Two flat plates, 3 mm thick with 66 mm between their inner faces, form the front and rear of a humanoid robot's trunk. Design the piece that ties them together at each side, so that the trunk can't rack fore and aft. Both plates have 3.4 mm holes in one vertical line, at heights of 0, 47.5 and 95 mm, and the line lies 4 mm inside the plates' side edge. A leg cable crosses 9 mm below the lowest hole and an arm cable 109 mm above it. When someone pulls at the robot's carrying handle with 200 N, each side takes 100 N of shear. Weight matters, as the robot has to balance. A year's build takes 1,000.

Shear between two plates is best taken by a wall in its own plane, so this is a flat piece 66 mm deep and 105 mm high, which stays clear of both cables. It is milled from 6 mm 6061 plate. That thickness lets the edges take M3 threads, 8 mm deep, with 1.5 mm of metal on either side.

A solid wall would weigh 112 g. Two windows take out about 40 g, and a 7 mm diagonal across each keeps the wall stiff. At 100 N of shear a diagonal carries about 136 N, or 136 / (7 x 6) = 3 MPa, so stiffness and threads set the sizes, not strength. The diagonals lean opposite ways. Solid bars cross the wall at the three screw levels, where the threads need metal. The windows' corners have a 4.5 mm radius, which a 9 mm cutter leaves.

The part in CadQuery (millimetres):

```python
"""Side wall. A braced wall at each side makes a closed box of the front and rear plates. z is measured from the robot's hip pitch axes: the lowest hole, at height 0 in the brief, is at z = 113."""

import math
import cadquery as cq

PITCH = {2: 0.4, 2.5: 0.45, 3: 0.5, 4: 0.7, 5: 0.8}
FRAME_HALF = 33
SIDE_WALL_T = 6
SIDE_WALL_Z = (108, 213)
SIDE_WALL_SCREWS = (113, 160.5, 208)
BRACE = 7


def tapped(m, depth, origin):
    """A blind tapped hole at its major diameter, entered from +Y at origin, with the tap drill's run-out and point below."""
    core, end = (m - PITCH[m]) / 2, -depth - 2 * PITCH[m]
    tail = [(0, end - core * math.tan(math.radians(20))), (core, end), (core, -depth)]
    return (
        cq.Workplane("XY", origin=origin)
        .polyline([*tail, (m / 2, -depth), (m / 2, 0), (0, 0)])
        .close()
        .revolve(360, (0, 0), (0, 1))
    )


width = 2 * FRAME_HALF - 22
wall = cq.Workplane("XY", origin=(0, 0, SIDE_WALL_Z[0])).box(
    SIDE_WALL_T, 2 * FRAME_HALF, SIDE_WALL_Z[1] - SIDE_WALL_Z[0], centered=(True, True, False)
)

for low, high, lean in zip(SIDE_WALL_SCREWS, SIDE_WALL_SCREWS[1:], (1, -1)):
    height = high - low - BRACE
    plane = cq.Workplane("YZ", origin=(0, 0, (low + high) / 2))
    brace = (
        plane.transformed(rotate=(0, 0, lean * math.degrees(math.atan2(height, width))))
        .rect(math.hypot(width, height), BRACE)
        .extrude(SIDE_WALL_T, both=True)
    )
    windows = plane.rect(width, height).extrude(SIDE_WALL_T, both=True).cut(brace).edges("|X").fillet(4.5)
    wall = wall.cut(windows)

for z in SIDE_WALL_SCREWS:
    screw = tapped(3, 8, (0, FRAME_HALF, z))
    wall = wall.cut(screw).cut(screw.mirror("XZ"))

result = wall
```
